On top of a rolling carriage, this part presses a toothed belt's end into a grooved jaw and carries the moving end of a cable chain. Millimetres: x from the middle of an upright plate, y from the middle between its screws, z from the carriage's top.

- Plate: 7 thick. Its foot flares at 45° on both sides, from x ±3.5 at z 6 to x ±9.5 at z 0. Two M3 screws come through it at y ±12, z 28.
- Jaw: on the plate's side, out to x −6.11, 44 long, z 16.9 to 32.5.
- Belt: 6 wide, centred at z 20.2, its back at x −6.74. It pulls with up to 62 N.
- Chain end: 15 wide, seated at z 5.5, with two M3 screws from above at x −31, y −2 and 12.
- A roller turns close by: 19 across, 6 wide, centred at x −18, y 13.5, its top at z 1.5.
- The carriage's top ends at x −42.5 and y 23.

Salt spray. One a year.

Belt and chain end on the same spot of the carriage, so one ASA print holds both.

- **Belt:** a block 44 mm long sits on the jaw above the belt, where the two screws draw it tight in M3 inserts. A recess below leaves 0.15 mm less than the belt's thickness, so the back is squeezed by a set amount however hard the screws are turned. A ledge under the belt shuts it in.
- **Chain:** a foot 5.5 mm high brings the seat to the chain's level and takes two inserts. It reaches the carriage's edge at x −42.5.
- **Roller:** the foot is L-shaped and goes round it, 4.5 mm clear at the side. The block's back, which would touch the roller's face at x −15, is cut back by 1.5 mm there.

It prints on its foot in 0.15 mm layers. The recess and the face on the jaw are then upright outer walls on the same side, which err alike, so the 0.48 mm step between them stays true.

CAD program (build123d, mm):

```python
"""Chain clamp: a block that clamps the belt's end, with a foot for the chain's moving end.

x and y are the brief's. z starts 42.5 below the carriage's top.
"""

import math
from build123d import *

BELT_PITCH, BELT_W, BELT_BACK, BELT_LAND = 2, 6, 0.376, 0.254
SMALL_TEETH = 20
LARGE_TEETH = 60
SMALL_R, LARGE_R = (teeth * BELT_PITCH / math.tau for teeth in (SMALL_TEETH, LARGE_TEETH))
IDLER_W = 8.6
B626 = (6, 10.2, 19, 6)
INSERT_D = {3: 4, 4: 5}
WIDE_WASHER, SHIM = (5.3, 15, 1), (5.1, 7, 0.5)  # both for M5
LEAD_IN = 0.6
BEAM_Z = 75
SHELF_TOP = 151.5
SHELF_T = 8
SHELF_UNDER = SHELF_TOP - SHELF_T
LONG_BELT_Z = SHELF_UNDER - WIDE_WASHER[2] - SHIM[2] - IDLER_W / 2
CARRIAGE_Y = 542
HALF_L = 105
SLEEVE_S = 85
ROLLER_Y = HALF_L - B626[2] / 2
TOWER_T = 7
TOWER_TOP = 75
TOWER_FLARE = 6
CLAMP_Y, CLAMP_L, CLAMP_T, CLAMP_SCREW_PITCH, CLAMP_SCREW_Z, CLAMP_PLAY = 82, 44, 11.5, 24, 70.5, 0.3
CLAMP_RELIEF, CLAMP_RELIEF_TOP = 1.5, 45  # room beside the top roller
JAW_FACE, JAW_TEETH_H, BELT_SQUEEZE = BELT_LAND - SMALL_R, BELT_W + 2 * CLAMP_PLAY, 0.15
JAW_FOOT = LONG_BELT_Z - BEAM_Z - JAW_TEETH_H / 2
CLAMP_HOLES = [(side * CLAMP_SCREW_PITCH / 2, CLAMP_SCREW_Z) for side in (-1, 1)]
CHAIN_PITCH = 20
CHAIN_T = 15
CHAIN_W = 27
CHAIN_Z, CHAIN_X, CHAIN_START = 136.5, -34, 66
CHAIN_FIRST, CHAIN_BEND, CHAIN_STRAIGHT, CHAIN_BOW, CHAIN_BOW_TURN = 7, 8, 8, 63, 0.12  # links in each stretch, and degrees a link in the bow
CHAIN_END_L, CHAIN_SCREWS, CHAIN_SCREW_OFF = 38, (14, 28), 3
CHAIN_FOOT = CHAIN_Z - CHAIN_W / 2
UP = (Align.CENTER, Align.CENTER, Align.MIN)
DOWN = (Align.CENTER, Align.CENTER, Align.MAX)
X = Vector(1, 0, 0)


def at(origin, z_dir, x_dir=None):
    return Location(Plane(origin, x_dir=x_dir, z_dir=z_dir))


def across(y):
    """The upright plane at y, drawn in x and z. Its normal is -y."""
    return Plane.XZ.offset(-y)


def clamp_body(side):
    """A block that two screws draw onto the jaw. Its recess squeezes the belt into the teeth, and shuts it in. Its back is relieved at the end by the roller."""
    face, back, foot = -TOWER_T / 2 - CLAMP_PLAY, -TOWER_T / 2 - CLAMP_T, SLEEVE_S / 2
    recess, ledge, roof = BELT_SQUEEZE - BELT_BACK - SMALL_R, JAW_FOOT - CLAMP_PLAY, JAW_FOOT + JAW_TEETH_H
    with BuildPart() as clamp:
        with BuildSketch(across(0)):
            Polygon((back, foot), (face - TOWER_FLARE, foot), (face, foot + TOWER_FLARE), (face, ledge), (recess, ledge), (recess, roof),
                    (JAW_FACE, roof + LEAD_IN), (JAW_FACE, TOWER_TOP), (back + 3, TOWER_TOP), (back, TOWER_TOP - 3), align=None)
        extrude(amount=CLAMP_L / 2, both=True)
        with BuildSketch(across(side * (ROLLER_Y - CLAMP_Y))):
            Polygon((back, foot), (back + CLAMP_RELIEF, foot), (back + CLAMP_RELIEF, CLAMP_RELIEF_TOP), (back, CLAMP_RELIEF_TOP + CLAMP_RELIEF), align=None)
        extrude(amount=B626[2] / 2, both=True, mode=Mode.SUBTRACT)
        with Locations(*[at((JAW_FACE, y, z), X) for y, z in CLAMP_HOLES]):
            Cylinder(INSERT_D[3] / 2, 7, align=DOWN, mode=Mode.SUBTRACT)
    return clamp.part


def chain_pins():
    """The place of each pin from the carriage on, with +x toward the next one."""
    bend = 180 / CHAIN_BEND
    turns = [0] * (CHAIN_FIRST - 1) + [bend / 2] + [bend] * (CHAIN_BEND - 1) + [bend / 2] + [0] * (CHAIN_STRAIGHT - 1) + [CHAIN_BOW_TURN] * CHAIN_BOW + [0]
    pins = [Location((CHAIN_X, CARRIAGE_Y + CHAIN_START, CHAIN_Z), (0, 0, -90))]
    for turn in turns:
        pins.append(pins[-1] * Location((CHAIN_PITCH, 0, 0), (0, 0, -turn)))
    return pins


def chain_ends():
    """The two end links, with +x pointing away from the chain."""
    pins = chain_pins()
    return [pins[0] * Location((0, 0, 0), (180, 0, 180)), pins[-1]]


def chain_screws():
    return [tuple((end * Location((x, CHAIN_SCREW_OFF, 0))).position)[:2] for end in chain_ends() for x in CHAIN_SCREWS]


foot, rise, back = SLEEVE_S / 2, CHAIN_FOOT - BEAM_Z - SLEEVE_S / 2, -TOWER_T / 2 - CLAMP_T
with BuildPart() as clamp:
    add(clamp_body(1))
    with Locations((CHAIN_X, CHAIN_START - CLAMP_Y + CHAIN_END_L / 2 + 4, foot)):
        Box(CHAIN_T + 2, CHAIN_END_L - 8, rise, align=UP)
    with Locations((back, -CLAMP_L / 2, foot)):
        Box(back - CHAIN_X, CLAMP_L / 2 + 4, rise, align=(Align.MAX, Align.MIN, Align.MIN))
    with Locations(*[(x, y - CARRIAGE_Y - CLAMP_Y, foot) for x, y in chain_screws()[:2]]):
        Cylinder(INSERT_D[3] / 2, rise, align=UP, mode=Mode.SUBTRACT)

result = clamp.part
```
